Under a microscope's two-way slide, a support arm comes out through a window in the housing's floor. This piece travels with the arm and keeps the window shut.
- Datum: the arm's axis with both slides centred. Travel ±20 mm in x and in y, together or singly.
- Window 80 mm square, corners rounded to 19 mm.
- The housing's outline is 206 x 176 mm with 62 mm corners; nothing may show beyond it.
- It is clamped between a boss 36 mm across and the arm by two M8 screws at x = ±9.5 mm. The gap there is 1.5 mm, and the whole microscope head hangs from this joint.
- Its upper face runs 3 mm below the floor, under screw heads 2.2 mm high.
- Wiped clean; 200 a year.

The window must stay covered at the corner of travel, while the opposite corner stays under the housing. Those two demands fix the outline.

A 126 mm square reaches 63 mm from its middle. Moved 20 mm away it still laps the window's straight edge by 3 mm; moved 20 mm outward it stops 5 mm inside the housing's long side. The corners are tighter. Rounded to 25 mm, they lap the window's corner by 1.8 mm at one end and stay 0.8 mm inside the housing's at the other. A 31 mm radius would open the window, and a sharp corner would stick out.

The piece lies in a clamped joint that carries the head, so it is flat metal: 1.5 mm aluminium sheet, cut by laser with two 9 mm holes and powder-coated. Where it is clamped it is masked and stays bare: a 36 mm circle on top for the boss, and the whole seat of the arm underneath. Powder there would creep, and the two screws that carry the head would slacken. It needs no bend, and passes 0.8 mm under the floor's screw heads.

The part in OpenSCAD (millimetres):

```openscad
// XY shutter. Moves with the hanger and keeps the floor's window shut.

$fn = 96;

CLEAR_8 = 9;

SHUTTER = 126;
SHUTTER_THICK = 1.5;
SHUTTER_R = 25;  // its corners lap the window's with both slides at their ends, and stay under the cover
HANGER_BOLTS = [-9.5, 9.5];

eps = 0.01;

module centred(wide, high, radius) {
    offset(r = radius)
        square([wide - 2 * radius, high - 2 * radius], center = true);
}

module holes(d, spots, start, end) {
    for (s = spots)
        translate([s[0], s[1], start - eps])
            cylinder(d = d, h = end - start + 2 * eps);
}

difference() {
    linear_extrude(SHUTTER_THICK)
        centred(SHUTTER, SHUTTER, SHUTTER_R);
    holes(CLEAR_8, [for (u = HANGER_BOLTS) [u, 0]], 0, SHUTTER_THICK);
}
```
